An airspeed sensor sits in a well under the left wing of a survey aircraft. The well needs a lid that also carries the sensor, so that both come out together for service. Datum: centre of the well, x forward, y toward the wing tip.

- Well opening: 31 mm along x, 48 mm along y, in a 0.5 mm skin.
- Sensor: 18 × 18 mm, fixed to the lid's inner face at y = -9.
- Its 4 mm probe passes down through the lid at the same point, then runs 65 mm forward.
- Air load on the probe's upright leg is about 0.1 N at 120 km/h; knocks in handling are worse.
- The outside should stay smooth and be paintable.
- -40 to +40 °C, one per aircraft.

A flat lid is enough here, since the wing's underside is nearly flat at the well. I cut it by laser from 0.8 mm polycarbonate, which bends under a knock on the probe where a brittle sheet would crack, and paint it.

It lies on the outside of the skin and laps the opening by 6 mm all round, so it measures 43 × 60 mm. That rim takes double-sided tape. There are no screws to pull through the thin wing skin, and the lid peels off with the sensor on it. It stands proud by its own thickness, which costs a little drag but saves a recessed seat in the skin.

The probe's hole is 4.2 mm wide, 9 mm inboard of the centre. It fits the probe closely, so the lid catches a knock and not the sensor alone. The corners have a 5 mm radius, so the airstream finds no sharp one to lift.

The model, in CadQuery:

```python
"""Pitot cover."""

import cadquery as cq

WALL = 0.8
GLUE = 0.1  # bond line
SENSOR_WELL = (31, 48)
SENSOR_LAP = 6
SENSOR_INBOARD = 9
PITOT_D = 4
OPENING_R = 5
probe = True

length, width = (size + 2 * SENSOR_LAP for size in SENSOR_WELL)
result = (
    cq.Workplane("XY")
    .box(length, width, WALL, centered=(True, True, False))
    .edges("|Z")
    .fillet(OPENING_R)
)
if probe:
    result = (
        result.faces(">Z")
        .workplane(origin=(0, -SENSOR_INBOARD, 0))
        .hole(PITOT_D + 2 * GLUE)
    )
```
